A lever for the arm shaft of a toy dinosaur: one rod drives it through 47°, and it passes the motion to the shaft and to a second rod.

The shaft is a 3 mm steel hexagon, knurled where parts are pressed on. With the arm along x and y pointing outboard, one corner of the hexagon lies at −27°, measured from x toward z. Both rods hang on one pin, 11.5 mm from the shaft. Its 3 mm shoulder passes through the lever. The inner rod ends at y 11.7; the outer one, which drives the lever, lies from 14.5 to 16.3. A fixed lug faces the lever at y 4.0, and the hub of the toy's arm seats against it at 18.4.

If a child holds the arms, the driving rod can push with 75 N at 58° to the lever. No service is planned. Make it for 200,000 toys a year, one in each.

The gap between the rods is 2.8 mm, so the arm is a plate 2.2 mm thick with 0.3 mm free on each side. The held arms size its width. The push across the lever is 75 × sin 58° = 64 N, at 8.4 mm from the hub's edge. On a section of 2.2 by 7 mm this bends at about 30 MPa. The driving rod also pushes 2.3 mm beside the plate's middle. Its force along the lever, 75 × cos 58° = 40 N, so bends the plate sideways, which adds 16 MPa, and stretches it, which adds 3. That makes 49 MPa, below acetal's yield of some 65. An arm 5.4 mm wide, no wider than the eye, would reach 74 MPa and yield when the arms are held. At 7 mm the arm is wider than the hub, so the plate runs round the hub as a 7.2 mm disc. The push twists the plate as well, so held arms have to be tested.

The 6.2 mm hub is much longer than the plate. It reaches from 4.3 to 18.4 mm, so it keeps the shaft in place between the lug and the arm's hub without spacers. Of that length 9 mm grips the hexagon, at 2.95 mm across flats; the rest widens as a lead-in for pressing. Drawn bar can be 0.06 mm under size, so it takes the shaft's knurls to make sure of the grip.

The eye has a 3.15 mm hole, in which the pin's shoulder turns freely. The mould parts through the plate, and cores from both ends form the hexagon.

CAD program (build123d, mm):

```python
"""Rocker."""

import math
from build123d import *

DRAFT = 1.0
PLAY = 0.3  # between mouldings that pass each other
TIGHT = 0.05
HEX = 3.0
LEAD_IN = 0.25
RUN = 0.15  # a steel shaft's play in a moulded hole
JAW_SOCKET = (12, 18.1)
BODY_NOSE_Y = 20.4
ARM_LUG = 4
ROCKER = (11.5, 66)
HEAD_CRANK = (7, 93)
INNER_ROD_Y = (9.1, 11.7)
LEVER_PLATE_Y = (12, 14.2)
EYE_R = 2.8
HUB_D = 6.2
ROOT = 3.5  # half the arm's width at the hub's edge, where held arms bend it most
PIN_SHOULDER = 3


def polar(centre, r, way):
    return (centre[0] + r * math.cos(math.radians(way)), centre[1] + r * math.sin(math.radians(way)))


def spot(axis, u, v, level):
    return Vector({"x": (level, u, v), "y": (u, level, v), "z": (u, v, level)}[axis])


def hexagon(across, way=0, centre=(0, 0)):
    return [polar(centre, across / math.sqrt(3), way + 60 * k) for k in range(6)]


def corners(points):
    ring = [complex(*p) for p in points]
    return list(zip(ring[-1:] + ring[:-1], ring, ring[1:] + ring[:1]))


def inset(points, by):
    """The outline with every side moved in by that much."""
    inward = 1j if sum((b.conjugate() * c).imag for _, b, c in corners(points)) > 0 else -1j
    moved = []
    for a, b, c in corners(points):
        p, q = (b - a) / abs(b - a), (c - b) / abs(c - b)
        moved.append(b + by * inward * (p + q) / (1 + (p.conjugate() * q).real))
    return [(p.real, p.imag) for p in moved]


def sketch(axis, points, level, r=0):
    """A flat outline square to the axis, its corners rounded to r as far as their sides allow."""
    at = lambda p: spot(axis, p.real, p.imag, level)
    if not r:
        return Face(Wire.make_polygon([spot(axis, *p, level) for p in points]))
    arcs = []
    for a, b, c in corners(points):
        p, q = (a - b) / abs(a - b), (c - b) / abs(c - b)
        half = math.acos((p.conjugate() * q).real) / 2
        run = min(r / math.tan(half), 0.45 * abs(a - b), 0.45 * abs(c - b))
        arcs.append((at(b + run * p), at(b + (p + q) / abs(p + q) * run * (1 - math.sin(half)) / math.cos(half)), at(b + run * q)))
    return Face(Wire([e for arc, after in zip(arcs, arcs[1:] + arcs[:1]) for e in (Edge.make_three_point_arc(*arc), Edge.make_line(arc[2], after[0]))]))


def pad(axis, points, start, end, r=0, draft=DRAFT):
    """The outline extruded along the axis, narrowing from start to end by the draft."""
    if not draft:
        return Solid.extrude(sketch(axis, points, start, r), spot(axis, 0, 0, end - start))
    top = inset(points, abs(end - start) * math.tan(math.radians(draft)))
    return Solid.make_loft([sketch(axis, points, start, r).outer_wire(), sketch(axis, top, end, r).outer_wire()], ruled=True)


def post(axis, centre, d, start, end, draft=0.6):
    """A round boss or core pin, d across at start and narrowing toward end."""
    base, high = Plane(spot(axis, *centre, start), z_dir=spot(axis, 0, 0, end - start)), abs(end - start)
    return Solid.make_cone(d / 2, d / 2 - high * math.tan(math.radians(draft)), high, base) if draft else Solid.make_cylinder(d / 2, high, base)


def bore(axis, d, start=-40, end=40, centre=(0, 0)):
    return post(axis, centre, d, start, end, draft=0)


def seat(axis, d, mouth, end, centre=(0, 0)):
    """A hole for a shaft or pin, with a lead-in at its mouth."""
    return bore(axis, d, mouth, end, centre) + post(axis, centre, d + 2 * LEAD_IN, mouth, mouth + math.copysign(LEAD_IN + 0.05, end - mouth), draft=45)


def cut(*solids):
    add(solids, mode=Mode.SUBTRACT)


length = ROCKER[0]
hub = (ARM_LUG + PLAY, BODY_NOSE_Y - 2)
socket = HEX - TIGHT
way = ROCKER[1] - HEAD_CRANK[1]
d = HUB_D

outline = hexagon(socket, way)
with BuildPart() as arm:
    with BuildSketch(Plane.XZ.offset(-LEVER_PLATE_Y[1])):
        Circle(ROOT + 0.1)
        with Locations((length, 0)):
            Circle(EYE_R)
        Polygon((0, -ROOT), (d / 2, -ROOT), (length, -EYE_R + 0.3), (length, EYE_R - 0.3), (d / 2, ROOT), (0, ROOT), align=None)
    extrude(amount=LEVER_PLATE_Y[1] - LEVER_PLATE_Y[0])
    add([post("y", (0, 0), d, face, end, draft=0.5) for face, end in zip(LEVER_PLATE_Y, hub)])
    cut(pad("y", outline, -30, 30, draft=0), seat("y", PIN_SHOULDER + RUN, LEVER_PLATE_Y[1], 0, (length, 0)))
    cut(pad("y", outline, INNER_ROD_Y[0], 0, draft=-1), pad("y", outline, JAW_SOCKET[1], 30, draft=-1))

result = arm.part
```
